- Joins a burette's pump, valves, outlet and bottle. Millimetres from gasket face (z 0) and bottle axis; arm toward −y.
- Below: gasket 32/41.5, squeezed to 1.6; nut bearing at z 3, crests 42.3; inlet valve M10×1 at (7.8, 4.2), 13 deep, its 4 mm ball loose in a 5 mm bore; return tube 4 at (0, −4).
- Above: glass cylinder 25/20.5 from z 40 on 1.5 O-ring; collar M33×1 to z 49; four 4.6 lugs, first 54° from +x; outlet seat M8×1 at (0, 4.2), spring foot z 26.
- At z 28: selector along x at y −4, taper 1:5, 8 across at x 0, cap M12×1, knob lugs turning 90°; outlet shank 10.6 from y −10, two 2.5 pins; vent M8×1 at +y.
- Covers: 34.9 inside.
- 4.2 bar at stall (estimate); acids, alkalis, ethanol; 2,000 yearly.

All the liquid passes through this one piece, so it is PTFE, which bears acid, alkali and ethanol. PTFE cannot be injection-moulded. Rod is turned, then milled and drilled from six sides, and the selector's taper is bored last.

- **Socket.** The glass stands in a 25.2 mm bore 9 mm deep. A groove 1.2 mm deep squeezes the 1.5 mm O-ring by a fifth.
- **Thrust.** At stall the liquid pushes over at most the socket's full bore: 0.42 MPa × 499 mm² = 210 N. The thinnest ring of the spigot, 31.4 over 25.2 mm, sees 0.8 MPa. That is low, as it should be in a plastic that creeps.
- **Intake.** The 3 mm hole lies 1.1 mm off the inlet valve's axis. The ball has only 0.5 mm of side play, so it cannot close the hole when lifted.
- **Gasket rim.** At 32.6 mm it stretches the gasket and holds it. It is 1.2 mm long, less than the squeezed gasket.
- **Selector stops.** Two arc grooves, 3.5 mm deep, end the knob's quarter turn.

CAD program (build123d, mm):

```python
"""Valve block."""

from math import cos, degrees, radians, sin, tan
from build123d import *

DRAFT = 1
TUBE_GRIP = 0.2
UP, DOWN = (Align.CENTER, Align.CENTER, Align.MIN), (Align.CENTER, Align.CENTER, Align.MAX)
FRONT, BACK = Rot(90, 0, 0), Rot(-90, 0, 0)  # turn +z toward -y and +y
RIGHT, LEFT = Rot(0, 90, 0), Rot(0, -90, 0)  # turn +z toward +x and -x
FLIP = Rot(0, 180, 0)
GASKET_BORE = 32
DRIVE_TURN = 9
BLOCK_D, BLOCK_H, FLANGE_D, FLANGE_H = 34.8, 39, 42, 3
RIM_D, RIM_BORE, RIM_H = GASKET_BORE + 0.6, 30, 1.2  # carries the gasket and stays clear of the glass
SPIGOT_D, SPIGOT_TOP, FLOOR_Z, SOCKET_D = 33, 49, 40, 25.2  # M33 x 1
BLOCK = [(FLANGE_D / 2, 0), (FLANGE_D / 2, FLANGE_H), (BLOCK_D / 2, FLANGE_H), (BLOCK_D / 2, BLOCK_H), (SPIGOT_D / 2 - 0.8, BLOCK_H),
         (SPIGOT_D / 2 - 0.8, BLOCK_H + 2), (SPIGOT_D / 2, BLOCK_H + 2), (SPIGOT_D / 2, SPIGOT_TOP - 0.7), (SPIGOT_D / 2 - 0.7, SPIGOT_TOP)]
NOTCH_W, NOTCH_DEEP, NOTCHES = 4.763, 3, 4  # they key the frame to the spigot
PORT_Z, PLUG_Y, PLUG_D, SPOT_X, SPOT_D = 28, -4, 8, 13, 17
STOP_R, STOP_W, STOP_DEEP, LUG_W, LUG_ARC, SELECTOR_TURN = 7.25, 1.984, 3.5, 1.6, 30, 90
PASSAGE = 2
INTAKE = 3
AIRWAY = 3.5
OUTLET_AT, INTAKE_AT, INLET_AT, VENT_AT = (0, 4.2), (7, 3.4), (7.8, 4.2), (0, 10)
PORT_D, INLET_DEEP, OUTLET_Y, VENT_D, VENT_Y, PLAIN = 10, 13, -10, 8, 8.2, 1.6  # M10 x 1 and M8 x 1 ports
CHAMBER = 5
CHAMBER_Z = 26
SEAT_D = 8
SEAT_DEEP = 7
TAPER = 1 / 5
CONE_BACK = -6.5
STEM_BORE = 6.8
CAP_THREAD = 12
CONE = [((PLUG_D - TAPER * x) / 2, x) for x in (CONE_BACK, (PLUG_D - STEM_BORE) / TAPER)]  # r, x of the selector's seat
SHANK_D = 10.5
CROSS_D, CROSS_L, CROSS_AT, CROSS_APART = 2.5, 16, 3.4, 10  # two pins, shut in by the covers, hold and key the fitting
CROSS_SPOT, CROSS_SPOT_OUT = 5, 0.8  # spot faces for their drill, run out toward the front
RETURN_D = 4
RETURN_DEEP = 8
SEAL_GAP = 1.2
SEAL_GROOVE = 1.984


def revolved(*points):
    """The solid that an outline of (r, z) sweeps about z."""
    with BuildPart() as solid:
        with BuildSketch(Plane.XZ):
            Polygon(*points, align=None)
        revolve(axis=Axis.Z)
    return solid.part


def turned(contour):
    return revolved((0, contour[0][1]), *contour, (0, contour[-1][1]))


def post(d, start, end, draft=DRAFT):
    """A round boss or cored hole along z that narrows from start to end."""
    return turned([(d / 2, start), (d / 2 - abs(end - start) * tan(radians(draft)), end)])


def tube(d, bore, length):
    return revolved((bore / 2, 0), (d / 2, 0), (d / 2, length), (bore / 2, length))


def stop_arcs(start, end):
    """Ends and middle of two opposite arcs about the selector's axis, as (y, z); the angles are from the top."""
    return [[(side * STOP_R * sin(radians(a)), side * STOP_R * cos(radians(a))) for a in (start, (start + end) / 2, end)] for side in (1, -1)]


def stop_tracks():
    half = (SELECTOR_TURN + LUG_ARC) / 2 - degrees((STOP_W - LUG_W) / 2 / STOP_R)
    return stop_arcs(-half, half)


def port(d, depth):
    """A fine-pitch port from z = 0 down, with a flat floor to seal on."""
    return turned([(d / 2 - 0.5, -depth), (d / 2 - 0.5, PLAIN - depth), (d / 2, PLAIN - depth), (d / 2, 0)])


def cross_pins():
    return [Pos(0, OUTLET_Y - CROSS_AT, PORT_Z + side * CROSS_APART / 2) * RIGHT for side in (-1, 1)]


r = BLOCK_D / 2
with BuildPart() as block:
    add(turned(BLOCK))
    add(tube(RIM_D, RIM_BORE, -RIM_H))
    with Locations((0, 0, FLOOR_Z)):  # the cylinder's socket and the groove for its seal
        Cylinder(SOCKET_D / 2, SPIGOT_TOP, align=UP, mode=Mode.SUBTRACT)
        add(tube(SOCKET_D, SOCKET_D - 2 * SEAL_GROOVE, -SEAL_GAP), mode=Mode.SUBTRACT)
        with Locations(OUTLET_AT):
            add(port(SEAT_D, SEAT_DEEP), mode=Mode.SUBTRACT)
            Cylinder(CHAMBER / 2, FLOOR_Z - CHAMBER_Z, align=DOWN, mode=Mode.SUBTRACT)
        with Locations(INTAKE_AT):
            Cylinder(INTAKE / 2, FLOOR_Z, align=DOWN, mode=Mode.SUBTRACT)
    with Locations((0, 0, SPIGOT_TOP)), PolarLocations(SPIGOT_D / 2, NOTCHES, DRIVE_TURN + 180 / NOTCHES):
        Box(SPIGOT_D / 2, NOTCH_W, NOTCH_DEEP, align=DOWN, mode=Mode.SUBTRACT)
    add(Pos(INLET_AT) * FLIP * port(PORT_D, INLET_DEEP), mode=Mode.SUBTRACT)
    with Locations((0, PLUG_Y)):  # return
        Cylinder((RETURN_D - TUBE_GRIP) / 2, RETURN_DEEP, align=UP, mode=Mode.SUBTRACT)
        Cylinder(INTAKE / 2, PORT_Z, align=UP, mode=Mode.SUBTRACT)
    with Locations(VENT_AT):
        Cylinder(AIRWAY / 2, PORT_Z - 2, align=UP, mode=Mode.SUBTRACT)
    add(Pos(0, r, PORT_Z) * BACK * port(VENT_D, r - VENT_Y), mode=Mode.SUBTRACT)
    with Locations(Pos(0, OUTLET_Y, PORT_Z) * FRONT):
        Cylinder(SHANK_D / 2, r, align=UP, mode=Mode.SUBTRACT)
    with Locations(*cross_pins()):
        Cylinder(CROSS_D / 2, BLOCK_D, mode=Mode.SUBTRACT)
        add([Pos(0, -CROSS_SPOT_OUT) * post(CROSS_SPOT, side * CROSS_L / 2, side * r, 0) for side in (-1, 1)], mode=Mode.SUBTRACT)
    with Locations(Pos(0, OUTLET_AT[1], PORT_Z) * FRONT):
        Cylinder(PASSAGE / 2, r, align=UP, mode=Mode.SUBTRACT)
    for side, way in ((1, RIGHT), (-1, LEFT)):
        with Locations(Pos(side * SPOT_X, PLUG_Y, PORT_Z) * way):
            Cylinder(SPOT_D / 2, r, align=UP, mode=Mode.SUBTRACT)
    add(Pos(0, PLUG_Y, PORT_Z) * RIGHT * turned([*CONE, (STEM_BORE / 2, SPOT_X)]), mode=Mode.SUBTRACT)
    add(Pos(-SPOT_X, PLUG_Y, PORT_Z) * LEFT * port(CAP_THREAD, SPOT_X + CONE_BACK), mode=Mode.SUBTRACT)
    with BuildSketch(Plane.YZ.offset(SPOT_X)):
        with Locations((PLUG_Y, PORT_Z)):
            for arc in stop_tracks():
                SlotArc(Edge.make_three_point_arc(*arc), STOP_W)
    extrude(amount=-STOP_DEEP, mode=Mode.SUBTRACT)

result = block.part
```
